Where the front and side walls of our folded drive cover meet, an upright seam stays open. I want something behind it, so that nobody sees through and a thumb can't push the side wall in.

The datum is the inside corner of the two walls at deck height. The walls are 1.5 mm sheet and meet at 90 degrees. The side wall has two 3.4 mm holes for M3 screws from outside, 4 mm from the front wall's inner face and 46 and 76 mm above the deck. The screws are 6 mm long under the head, and their ends must not stand out inside, where wiring passes.

A fixing block stands in the corner up to 14 mm, against the side wall but 1.5 mm behind the front wall's inner face, and the cover's top bend begins at about 102 mm.

There are two such corners on each pedestal, and 150 pedestals a year.

A straight seam needs only a straight bar behind it. I saw 6 × 8 mm flat bar of 6061-T6 into 86 mm lengths and drill and tap two M3 holes in a jig. No bending or milling is needed for 300 pieces.

The screw holes lie in the middle of the 8 mm width. That puts one edge against the front wall's inner face, so over its own length the bar covers the seam from behind and stiffens the side wall.

After 1.5 mm of sheet, a 6 mm screw has 4.5 mm left. The 6 mm thickness takes all of it and hides the end.

The holes are 30 mm apart, 31 mm from the lower end and 25 mm from the upper. The strip then reaches from 15 to 101 mm above the deck, clear of both the block and the bend. Upside down it would have to reach 107 mm, into the bend, before its holes met the screws, so it can't be fitted wrongly.

A 60 mm bar, with the holes 15 mm from each end, is too short: 17 mm of the seam above the block and about 11 mm under the bend stay open, and one can see in there. No bar fits in front of the block, so a bead of black sealant closes the lowest 15 mm of the seam, and another the last millimetre or so under the bend. Both are laid with the cover off, wiped flush inside and left to cure, so that the cover still slides past the block and doesn't stick to it.

The model, in build123d:

```python
"""Seam strip, centred on the origin: X through its thickness, Y across its width, Z up.

Its middle stands 58 mm above the deck, 3 mm from the side wall and 4 mm from the front wall.
STRIP_SCREW_Z and STRIP_FOOT count from the floor, which lies 185 mm below the deck.
"""

from collections import namedtuple
from build123d import *

STRIP_T, STRIP_W, STRIP_L, STRIP_SCREW_Z = 6, 8, 86, (231, 261)  # backs the seam at each front corner
STRIP_FOOT = 200  # its lower end, 1 mm above the fixing block; sealant closes the seam below
RIGHT = (1, 0, 0)
CUT = Mode.SUBTRACT
COARSE = {3: 0.5, 4: 0.7, 5: 0.8, 6: 1, 8: 1.25, 12: 1.75}
Bore = namedtuple("Bore", "at along d depth pitch sink blind", defaults=(0, 0, False))


def tapped(at, along, size, depth, blind=False, pitch=None):
    return Bore(at, along, size, depth, pitch or COARSE[size], blind=blind)


def drilled_depth(hole):
    """A blind thread is drilled three pitches deeper than it is tapped."""
    return hole.depth + 3 * hole.pitch * hole.blind


def drill(holes):
    for hole in holes:
        r, core, deep = hole.d / 2, (hole.d - hole.pitch) / 2, drilled_depth(hole)
        mouth = [(hole.sink / 2, 0), (r, hole.sink / 2 - r)] if hole.sink else [(r, 0)]
        floor = [(core, hole.depth), (core, deep)] * bool(hole.pitch) + [(0, deep + 0.6 * core)] if hole.blind else [(0, deep)]
        section = Face(Wire.make_polygon([(x, 0, z) for x, z in [(0, 0), *mouth, (r, hole.depth), *floor]]))
        add(Plane(hole.at, z_dir=hole.along) * Solid.revolve(section, 360, Axis.Z), mode=CUT)


STRIP_Z = STRIP_FOOT + STRIP_L / 2
STRIP_HOLES = [tapped((-STRIP_T / 2, 0, z - STRIP_Z), RIGHT, 3, STRIP_T) for z in STRIP_SCREW_Z]

with BuildPart() as strip:
    Box(STRIP_T, STRIP_W, STRIP_L)
    drill(STRIP_HOLES)

result = strip.part
```
